To wind a robot's tether, a steel pinion of 36 teeth, module 1 and 20 degrees, drives a gear on the reel's axle 45 mm away. The gear sits on a shaft of 14.96 with a 5 x 5 x 10 key, in a space of 11 mm between two bearings; it turns at up to 133 rpm and carries 1.2 N m in steady work and 2 N m at peak. The case can't be greased because optical fibre passes through it, and ten gears are needed a year.

Running dry against steel decides the material: acetal slides well without grease. The centre distance gives 2 x 45 - 36 = 54 teeth.

At 2 N m the teeth carry 2/0.027 = 74 N. With a width of 10 that is 74/(10 x 1 x 0.41) = 18 MPa at the root, which acetal can take for short peaks. The width of 10 also leaves 0.5 to each bearing.

The blank is turned, then hobbed and broached. For ten gears a mould makes no sense.

The bore of 14.88 is 0.08 under the shaft, so the gear presses on and stays in place without a hub, screw or circlip. The key takes the torque: 267 N on 5 x 2 mm of flank is 27 MPa. A press fit alone would creep loose in plastic and slip under the torque. Spur teeth don't push the gear along its shaft, and should the fit slacken, the bearings stop the gear after 0.5, with at least 9.5 of its width still in mesh.

CAD program (build123d, mm):

```python
"""Reel gear. Its axis is z, which counts from the robot's middle plane; the two bearings' faces stand at 25 and 36."""

import math
from build123d import *

STUB_D = 15
BACKLASH = 0.1
REEL_TEETH = 54
REEL_GEAR_X = 25.5
REEL_GEAR_W = 10
CUT = Mode.SUBTRACT


def polar(r, angle, about=(0, 0)):
    return about[0] + r * math.cos(math.radians(angle)), about[1] + r * math.sin(math.radians(angle))


def frame_of(axis, point, level, way=1):
    """A frame on the axis named through the point (its two other coordinates), with z along the axis or against it."""
    u, v = point
    origin, x_dir, z_dir = {"x": ((level, u, v), (0, 1, 0), (way, 0, 0)), "y": ((u, level, v), (1, 0, 0), (0, way, 0)), "z": ((u, v, level), (1, 0, 0), (0, 0, way))}[axis]
    return Plane(origin, x_dir, z_dir).location


def outline(points):
    """A polygon; a third number rounds that corner."""
    with BuildSketch() as sketch:
        flat = [p[:2] for p in points]
        turn = sum(a[0] * b[1] - a[1] * b[0] for a, b in zip(flat, flat[1:] + flat[:1]))
        Polygon(*(flat if turn > 0 else flat[::-1]), align=None)
        for p in points:
            if len(p) > 2:
                fillet(sketch.vertices().sort_by_distance((*p[:2], 0))[0], p[2])
    return sketch.sketch


def pad(width, height, r=0, at=(0, 0)):
    with BuildSketch() as sketch:
        with Locations(at):
            RectangleRounded(width, height, r) if r else Rectangle(width, height)
    return sketch.sketch


def prism(sketch, start, end, axis="z", mode=Mode.ADD):
    way = -1 if axis == "y" else 1
    extrude(frame_of(axis, (0, 0), start, way) * sketch, end - start, dir=[float(axis == a) for a in "xyz"], mode=mode)


def section(start, outer, inner=(), edge=0.5):
    """Half the section of a turned piece from its steps (diameter, up to z), with lead-in chamfers on all outer corners."""
    def stairs(steps):
        levels = [start] + [z for _, z in steps]
        return [(d / 2, z) for (d, _), pair in zip(steps, zip(levels, levels[1:])) for z in pair]

    loop, points = stairs(outer) + stairs(inner or [(0, outer[-1][1])])[::-1], []
    for before, here, after in zip(loop[-1:] + loop, loop, loop[1:] + loop[:1]):
        back, on = Vector(before) - Vector(here), Vector(after) - Vector(here)
        if edge and here[0] and on.cross(back).Z > 0 and min(back.length, on.length) > 2 * edge:
            points += [tuple(Vector(here) + way.normalized() * edge)[:2] for way in (back, on)]
        else:
            points.append(here)
    return Plane.XZ * outline(points)


def gear(module, teeth):
    """Involute spur teeth of 20 degrees, the first on +x."""
    pitch = module * teeth / 2
    base, root, tip = pitch * math.cos(math.radians(20)), pitch - 1.25 * module, pitch + 1.05 * module
    involute = lambda r: math.sqrt((r / base) ** 2 - 1) - math.acos(base / r)
    half = lambda r: math.degrees((math.pi * module / 2 - BACKLASH) / (2 * pitch) + involute(pitch) - involute(max(r, base)))
    radii = [root + (tip - root) * k / 5 for k in range(6)]
    edges, step = [], 360 / teeth
    for mid in (k * step for k in range(teeth)):
        edges += [Edge.make_spline([Vector(polar(r, mid + flank * half(r))) for r in radii]) for flank in (-1, 1)]
        edges.append(Edge.make_three_point_arc(*[polar(tip, mid + s * half(tip)) for s in (-1, 0, 1)]))
        edges.append(Edge.make_line(polar(root, mid + half(root)), polar(root, mid + step - half(root))))
    return Wire(edges)


def cut_teeth(module, teeth, start, end):
    prism(Face(Wire.make_circle(module * teeth), [gear(module, teeth)]), start, end, mode=CUT)


def key_floor(shaft_d, width=6):
    return shaft_d / 2 - (width + 1) / 2


def keyway_top(bore, width=6):
    return key_floor(bore, width) + width + 0.3


def keyway(bore, start, end, width=6, sides=(1,)):
    """DIN 6885 keyways on the +x side of a bore, or on both."""
    top = keyway_top(bore, width)
    for side in sides:
        prism(pad(top, width, at=(side * top / 2, 0)), start, end, mode=CUT)


end = REEL_GEAR_X + REEL_GEAR_W
with BuildPart() as wheel:
    revolve(section(REEL_GEAR_X, [(REEL_TEETH + 2, end)], [(STUB_D - 0.12, end)], 0.3))
    cut_teeth(1, REEL_TEETH, REEL_GEAR_X, end)
    keyway(STUB_D, REEL_GEAR_X, end, 5)

result = wheel.part
```
